At each end of a rack panel's sheet-steel tray, a brace must tie the floor to the upright face and guide a sliding cover. Measured from the panel's centre, front and underside, the floor's top is at 1.5 and its edge 218 from the centre, the back of the face is at 1.5 and a riser closes the floor at 67; the cover's underside is at 40.9, its skirts' inner faces are 219.2 from the centre, and it comes in from the rear. The tray is galvanised steel 1.5 thick and is coated with the brace in place; cables hung on the tray put 2.5 N·m on each brace, in its own plane, and 40,000 braces are needed a year.

The moment acts in the brace's own plane, so an upright web 39.25 high carries it easily. I use the tray's own galvanised steel, 1.5 thick, because equal sheets spot-weld well and take the same coat. It is blanked, then folded on the brake.

The foot and both end flanges are 15 wide, room for the welding electrodes: three spots on the floor, two on the face. The piece is the same front to rear, so one shape turned round serves both ends of the tray.

The top is folded inwards as a rail 7 wide, 0.15 below the cover before coating. A coat of about 0.07 on each takes up nearly all of that, so the cover slides on the rail. The web stands 0.6 inside the skirt, and the rounded bend at its rear end leads the skirt in. Foot, rail and end flanges all stop 3.7 short of the corners, so that the folds do not run into each other. At 63 long, the wall ends 2.5 before the riser.

CAD program (OpenSCAD, mm):

```openscad
/*
Side wall, as it stands at the panel's right-hand end, seen from the front.

x = 0 is the web's outer face, 218.6 from the panel's centre; y = 0 is mid-length, 33 behind
the panel's front, and y grows to the rear; z = 0 is the floor's top, 1.5 above the underside.
*/

$fn = 96;
eps = 0.01;

HEIGHT = 43.65;
SHEET = 1.5;
BEND_R = 1.2;
COVER_T = 0.8;
COVER_Z = HEIGHT - SHEET - 0.45;
CORNER_R = 2;
RAIL_PLAY = 0.15;
WALL_H = COVER_Z - COVER_T - RAIL_PLAY - SHEET;
WALL_L = 63;
WALL_FLANGE = 15;
RAIL_W = 7;
WALL_RELIEF = 3.7;

function arc(centre, radius, from, to) =
    let (steps = $fn / 4)
    [for (i = [0:steps])
        let (a = from + (to - from) * i / steps)
        centre + radius * [cos(a), sin(a)]];

// The section of a sheet folded into a channel from low to high, with its back at x = 0.
module folded(low, high, low_leg, high_leg) {
    r = BEND_R + SHEET;
    polygon(concat(
        [[-low_leg, low]],
        arc([-r, low + r], r, -90, 0),
        arc([-r, high - r], r, 0, 90),
        [[-high_leg, high], [-high_leg, high - SHEET]],
        arc([-r, high - r], BEND_R, 90, 0),
        arc([-r, low + r], BEND_R, 0, -90),
        [[-low_leg, low + SHEET]]
    ));
}

// Rounds both corners at the tip of a leg that lies from y = low to low + SHEET.
module tip_cutter(leg, low, width) {
    for (side = [0, 1])
        mirror([0, 0, side])
            translate([-leg, low + SHEET + eps, -width / 2])
                rotate([90, 0, 0])
                    linear_extrude(SHEET + 2 * eps)
                        difference() {
                            translate([-eps, -eps])
                                square(CORNER_R + eps);
                            translate([CORNER_R, CORNER_R])
                                circle(CORNER_R);
                        }
}

module channel(low, high, low_leg, high_leg, width) {
    difference() {
        linear_extrude(width, center = true)
            folded(low, high, low_leg, high_leg);
        tip_cutter(low_leg, low, width);
        tip_cutter(high_leg, high - SHEET, width);
    }
}

union() {
    // foot, web and rail
    rotate([90, 0, 0])
        channel(0, WALL_H, WALL_FLANGE, RAIL_W, WALL_L - 2 * WALL_RELIEF);

    // end flanges; the rear bend leads the cover's skirt in
    translate([0, 0, WALL_H / 2])
        channel(-WALL_L / 2, WALL_L / 2, WALL_FLANGE, WALL_FLANGE, WALL_H - 2 * WALL_RELIEF);
}
```
